- Purpose: hold one end of a fixed pivot pin above the base plate of a transfer cart. Two blocks carry each pin.
- Pin: 29.95 mm, its axis 72 mm above the base plate's top. Its height must repeat from block to block.
- Base plate: 8 mm steel with M8 threads 47 mm each side of the pin's axis, and a 6 mm spring pin midway that stands 8 mm proud.
- At one of the two blocks a keeper plate on the outer face locks the pin, by two M6 screws 16 mm each side of the axis and 24 mm below it.
- Room: upright ribs stand 68 mm from the axis on both sides. The hub's thrust face runs 0.5 mm from the inner face.
- Load: up to 7 kN on one block, mostly upward, pulling it off the base.
- 240 a year; indoors.

What matters is the height of the pin above the sole. The blank is laser-cut from 20 mm S355 with its eye under size. Then the sole is faced and drilled, and the eye is bored to 30 mm from that sole.

The load pulls upward, so the foot works as a short beam between its screws. It is 120 mm long, which leaves 8 mm to each rib, and 22 mm high. Each screw holds 3.5 kN, 17 mm from the upright: 60 N m over 20 x 22²/6 = 1,613 mm³ gives 37 MPa. The upright is 60 mm wide, with 15 mm of steel each side of the eye.

A 6 mm hole in the sole, 11 mm deep, takes the spring pin and fixes the block's place before the screws are tightened. The two M6 threads for the keeper go right through, so one block serves either end of a pin.

The model, in FreeCAD:

```python
"""Pivot block. The origin is on the pin's axis, which runs along y, midway through the block; the sole lies at z = -72."""

import math

import FreeCAD as App
import Part
from FreeCAD import Vector

SIDES = (-1, 1)
CLEAR = {3: 3.4, 4: 4.5, 5: 5.5, 6: 6.6, 8: 9, 10: 11, 12: 13.5}
MIDDLE = [(0, 0)]
DOWEL = 6
BASE_Z = 30
BASE_T = 8
FLOOR_Z = BASE_Z + BASE_T
PIVOT_Z = 110
PIN_D = 30
BLOCK_T, BLOCK_FOOT, BLOCK_L, BLOCK_SCREW, BLOCK_DOWEL_DEPTH = 20, 22, 120, 47, 11
KEEPER_HOLES = [(-16, -24), (16, -24)]
EDGE = 0.5


def holes(points, diameter):
    """Through holes along y, at points in x and z."""
    return [Part.makeCylinder(diameter / 2, BLOCK_T, Vector(x, -BLOCK_T / 2, z), Vector(0, 1, 0)) for x, z in points]


def drilled(points, diameter, depth):
    """Holes that go up into the block from its sole."""
    return [Part.makeCylinder(diameter / 2, depth, Vector(x, y, BLOCK_SOLE)) for x, y in points]


def rounded_outline(points, radius, y):
    """A polygon in x and z, at the given y; a point's third number is its own corner radius."""
    corners = [Vector(p[0], y, p[1]) for p in points]
    edges = []
    pieces = []
    for i, p in enumerate(points):
        corner = corners[i]
        r = p[2] if len(p) > 2 else radius
        if not r:
            pieces.append((corner, None, corner))
            continue
        back = (corners[i - 1] - corner).normalize()
        ahead = (corners[(i + 1) % len(corners)] - corner).normalize()
        half_angle = back.getAngle(ahead) / 2
        reach = r / math.tan(half_angle)
        middle = corner + (back + ahead).normalize() * (r / math.sin(half_angle) - r)
        pieces.append((corner + back * reach, middle, corner + ahead * reach))
    for i, (start, middle, end) in enumerate(pieces):
        if middle is not None:
            edges.append(Part.Arc(start, middle, end).toShape())
        edges.append(Part.LineSegment(end, pieces[(i + 1) % len(pieces)][0]).toShape())
    return Part.Face(Part.Wire(edges))


BLOCK_SOLE = FLOOR_Z - PIVOT_Z

half = [(BLOCK_L / 2, BLOCK_SOLE), (BLOCK_L / 2, BLOCK_SOLE + BLOCK_FOOT, 2), (PIN_D, BLOCK_SOLE + BLOCK_FOOT, 8), (PIN_D, PIN_D, 22)]
outline = rounded_outline(half + [(-p[0], *p[1:]) for p in reversed(half)], 0, BLOCK_T / 2)
block = outline.extrude(Vector(0, -BLOCK_T, 0))
block = block.cut(holes(MIDDLE, PIN_D) + holes(KEEPER_HOLES, 6))
block = block.cut(Part.makeCone(PIN_D / 2, PIN_D / 2 + EDGE, EDGE, Vector(0, BLOCK_T / 2 - EDGE, 0), Vector(0, 1, 0)))
block = block.cut(drilled([(s * BLOCK_SCREW, 0) for s in SIDES], CLEAR[8], BLOCK_FOOT))
block = block.cut(drilled(MIDDLE, DOWEL, BLOCK_DOWEL_DEPTH))
block = block.cut(drilled(MIDDLE, DOWEL - 0.2, BLOCK_DOWEL_DEPTH + 2))

result = block
Part.show(result)
```
